The handle of a chain wrench folds about this pin. Taking the middle of the joint as datum, the handle's fork has two cheeks from 5.1 to 13 mm on either side, bored 6.00 mm, with outer faces that fall away by 10° above and below the pin's axis. Between them turns a 10 mm tang, bored 6.2 mm, along with disc springs of 6.2 mm bore. The cheeks and the tang's faces take the working moment; the pin sees most when the handle is pushed with 250 N against the end of its swing, about 5 kN across it, plus slow turning in the tang. It must never work loose, and nothing may catch the hand. Conditions are oily, assembly is on a bench press, and 20,000 are fitted each year.

Strength is no issue: 5 kN over two 6 mm sections is about 90 MPa. What matters is that the pin stays put and wears slowly. I make it 6.03 mm in diameter, so it is tight in both cheeks by 0.03 mm and free in the tang, and needs no head, ring or riveting.

It is 26 mm long, level with the fork at the middle of its sides; where they slope away, the rim stands about half a millimetre proud. Chamfers of 0.3 mm lead it into the bores and take the edge off that rim. The blank is cut and pointed on a header in 42CrMo4, hardened to 48 HRC against the rubbing tang, and ground centreless, because the press fit depends on the diameter. Blackening holds a film of oil.

The part in OpenSCAD (millimetres):

```openscad
// Swivel pin.

$fn = 96;

swivel_d = 6;
fork_w = 26;
// the swivel pin is tight in both cheeks of the fork
press = 0.03;
pin_chamfer = 0.3;

pin_r = (swivel_d + press) / 2;

rotate_extrude()
    polygon([
        [0, -fork_w / 2],
        [pin_r - pin_chamfer, -fork_w / 2],
        [pin_r, -fork_w / 2 + pin_chamfer],
        [pin_r, fork_w / 2 - pin_chamfer],
        [pin_r - pin_chamfer, fork_w / 2],
        [0, fork_w / 2]
    ]);
```
